The rear roller of a tracked pool robot scrubs the floor and carries the drive from one track to the other. This part is its core.

- A moulded plug closes each end. The plugs' flanges, 54 mm across, stand 298 mm apart.
- Each plug reaches 18 mm in and is 44.7 mm across. It has four slots, evenly spaced, 3.2 mm wide and open inward to a radius of 18.4 mm, through which it takes the torque.
- A rubber sleeve of 48.9 mm bore is floated on with compressed air and must grip by its stretch.
- Torque is up to 3.5 N m at a stall, at 56 rpm in either direction.
- The inside floods with chlorinated water through the plugs and must drain again.
- 60,000 a year.

Everything this core needs is the same along its whole length, so it is extruded in PVC and sawn to 298 mm. That gives the drive ribs without a second operation.

The outside is 50 mm, which stretches the 48.9 mm sleeve by 2 %. The wall is 2.4 mm, leaving a 45.2 mm bore with 0.25 mm of room all round the plugs.

Four ribs, 3 mm wide, run down the inside to a radius of 20.4 mm and enter the plugs' slots. At 3.5 N m they share 3.5 / 0.0214 = 164 N, or 41 N each. Over 18 mm of plug and about 2 mm of rib height that is 1.2 MPa. Shear in the tube's wall is under 0.5 MPa.

The ribs leave the middle open, so water passes freely from end to end.

The model, in OpenSCAD:

```openscad
// Rear tube.

$fn = 192;

TUBE_D = 50;
TUBE_WALL = 2.4;
// ribs in the tube that drive its plugs
KEYS = 4;
KEY_WIDTH = 3;
KEY_R = 20.4;
REAR_BRUSH_HALF = 149;

module tube_profile() {
    difference() {
        circle(d = TUBE_D);
        circle(r = TUBE_D / 2 - TUBE_WALL);
    }
    for (i = [0 : KEYS - 1])
        rotate(i * 360 / KEYS)
            translate([KEY_R, -KEY_WIDTH / 2])
                square([TUBE_WALL + 1, KEY_WIDTH]);
}

module tube() {
    linear_extrude(height = 2 * REAR_BRUSH_HALF, center = true)
        tube_profile();
}

tube();
```
